Join a servo motor to a strain wave reducer so that both share one axis and no grease escapes between them. The reducer's flange is 107 mm across, with a 67 mm pilot 10 mm long and eight M5 holes on a 96 mm circle, the first at 22.5°. Its long screws run through from the motor side. An O-ring, 67 × 1.5 mm, seals round the pilot. The motor has a 60 mm square flange, a 50 mm pilot 3 mm long, and four M5 clearance holes on a 70 mm circle at 45°; its screws reach 9 mm in. The wave generator on the motor's shaft runs right only with the two mounting faces 28 mm apart. The motor weighs 1.7 kg and gives 1.27 N m. The drive stands inside a sealed housing. Eighty are made each year.

Concentricity matters most here, because the wave generator rides on the motor's shaft inside the reducer. A turned 6061 ring lets both pilot bores, 67 and 50 mm, be cut in one chucking. The load is small, so aluminium is ample.

The ring is 107 mm across, like the reducer's flange, and 28 mm long. The 67 mm bore is 11 mm deep, so the 10 mm pilot never bottoms and the flange faces meet. At its mouth a seat, 71 mm across and 1.15 mm deep, squeezes the 1.5 mm O-ring by 23%.

The motor's joint is sealed with anaerobic flange sealant. Its pilot only slips into the 50 mm bore, and its flange laid dry on bare metal would let grease creep out. Before the motor is screwed on, both faces are degreased and an unbroken bead, 2 mm wide on a 55 mm circle, goes on the ring's motor face. There it has a land 4.5 mm wide at the narrowest, from the bore's 51 mm mouth to the edge of the 60 mm flange, and lies inside the four screws. The screws press it to a film, so the faces stay 28 mm apart.

Eight 5.5 mm holes pass right through for the reducer's screws. The four motor threads are blind, 11 mm deep with a drilled depth of 13.4 mm. They end 3.6 mm short of the larger bore, which they would otherwise break into.

CAD program (build123d, mm):

```python
"""Motor adapter. Its motor face is sealed by a bead of anaerobic flange sealant on a 55 mm circle."""

import math
from build123d import *

PITCH = {3: 0.5, 4: 0.7, 5: 0.8, 6: 1, 8: 1.25, 10: 1.5, 12: 1.75}
CLEAR = {3: 3.4, 4: 4.5, 5: 5.5, 6: 6.6, 8: 9}
LEAD_IN = 0.5
GEAR_FLANGE_D = 107
GEAR_PCD = 96
GEAR_PILOT_D = 67
GEAR_FLANGE = (26, 36)
MOTOR_AT = 64
MOTOR_PILOT = 50
MOTOR_PCD = 70
DOWN = (Align.CENTER, Align.CENTER, Align.MAX)


def polar(r, degrees):
    return r * math.cos(math.radians(degrees)), r * math.sin(math.radians(degrees))


def bolt_circle(pcd, count, start=45):
    return [polar(pcd / 2, start + 360 * k / count) for k in range(count)]


def bore(d, depth):
    Cylinder(d / 2, depth, align=DOWN, mode=Mode.SUBTRACT)


def core(d, pitch=None):
    """The tap drill of a thread."""
    return round(d - (pitch or PITCH[d]) + 0.01, 1)


def tap(d, depth, pitch=None):
    """A blind thread, drilled three pitches deeper."""
    bore(d, depth)
    bore(core(d, pitch), depth + 3 * (pitch or PITCH[d]))


def outline(points, mode=Mode.ADD):
    area = sum(a[0] * b[1] - a[1] * b[0] for a, b in zip(points, [*points[1:], points[0]]))
    Polygon(*(points if area > 0 else points[::-1]), align=None, mode=mode)


def lathe(points):
    """Revolves an outline of (radius, z) about z."""
    with BuildSketch(Plane.XZ) as section:
        outline(points)
    revolve(section.sketch, Axis.Z)


GEAR_SCREWS = bolt_circle(GEAR_PCD, 8, 22.5)
MOTOR_SCREWS = bolt_circle(MOTOR_PCD, 4)
ADAPTER_L, SEAL_SEAT = MOTOR_AT - GEAR_FLANGE[1], (71, 1.15)
ADAPTER_INSIDE = [(SEAL_SEAT[0] / 2, 0), (SEAL_SEAT[0] / 2, SEAL_SEAT[1]), (GEAR_PILOT_D / 2 + 0.3, SEAL_SEAT[1]), (GEAR_PILOT_D / 2, SEAL_SEAT[1] + 0.3), (GEAR_PILOT_D / 2, 11),
                  (MOTOR_PILOT / 2, 11), (MOTOR_PILOT / 2, ADAPTER_L - LEAD_IN), (MOTOR_PILOT / 2 + LEAD_IN, ADAPTER_L)]
ADAPTER_OUTSIDE = [(GEAR_FLANGE_D / 2 - LEAD_IN, 0), (GEAR_FLANGE_D / 2, LEAD_IN), (GEAR_FLANGE_D / 2, ADAPTER_L - LEAD_IN), (GEAR_FLANGE_D / 2 - LEAD_IN, ADAPTER_L)]

with BuildPart() as part:
    lathe(ADAPTER_OUTSIDE + ADAPTER_INSIDE[::-1])
    with Locations(*[(x, y, ADAPTER_L) for x, y in GEAR_SCREWS]):
        bore(CLEAR[5], ADAPTER_L)
    with Locations(*[(x, y, ADAPTER_L) for x, y in MOTOR_SCREWS]):
        tap(5, 11)

result = part.part
```
